The foot of a toy's moving thigh ends in a 3 mm steel pin, and this piece guides that pin up and down a polished stainless channel 6.4 mm wide. The stroke is 10.8 mm, 65 times a minute; at the bottom the pin is 18.8 mm above the channel's rounded floor. Along the pin there is 4 mm of room between a spacer and a collar. Side load reaches about 5 N when a child holds the body upright. A 1.2 mm trim cord is tied to the piece below the pin. It runs dry, and 2,000 are needed a year.

Running dry on polished steel calls for acetal. The shape is flat, so it is laser-cut from 3 mm sheet, which leaves 1 mm of play along the pin.

At 5.9 mm wide it has 0.5 mm of play in the channel. The straight flanks are 11 mm long, nearly twice the width, which keeps it from cocking. The pin turns in a 3.2 mm hole with 1.35 mm of wall on each side. At 5 N the pin presses with 5/(3 × 3) = 0.6 MPa, which is low for acetal.

The cord's 2.4 mm eye lies 6.5 mm below the pin. Under it the piece narrows to a 4.5 mm tail that ends 15 mm below the pin, over 3 mm clear of the floor at the bottom of the stroke. The corners are rounded.

The model, in build123d:

```python
"""Slider. About the slot pin, which carries it. It runs in the liner, and the loop of cord is tied in its eye."""

from build123d import *

PLY = 3
SLIDER_W, SLIDER_UP, SLIDER_DOWN, SLIDER_EYE, SLIDER_NECK = 5.9, 3.5, 15, 6.5, 9.5  # measured from the slot pin
SLIDER_TAIL_W, SLIDER_BORE = 4.5, 3.2
CORD_D = 1.2


def outline(*corners):
    """A flat shape through corners (x, y), or (x, y, radius) where they are rounded."""
    with BuildSketch() as shape:
        Polygon(*[corner[:2] for corner in corners], align=None)
        for x, y, radius in (corner for corner in corners if len(corner) == 3):
            fillet(shape.vertices().sort_by_distance((x, y, 0))[0], radius)
    face = shape.face()
    return face if face.normal_at().Z > 0 else -face


half = [(SLIDER_TAIL_W / 2, -SLIDER_DOWN, 1), (SLIDER_TAIL_W / 2, -SLIDER_NECK - 1.5), (SLIDER_W / 2, -SLIDER_NECK, 2), (SLIDER_W / 2, SLIDER_UP, 1.5)]
with BuildPart() as slider:
    with BuildSketch():
        add(outline(*half, *[(-x, *rest) for x, *rest in reversed(half)]))
        Circle(SLIDER_BORE / 2, mode=Mode.SUBTRACT)
        with Locations((0, -SLIDER_EYE)):
            Circle(CORD_D, mode=Mode.SUBTRACT)
    extrude(amount=PLY)

result = slider.part
```
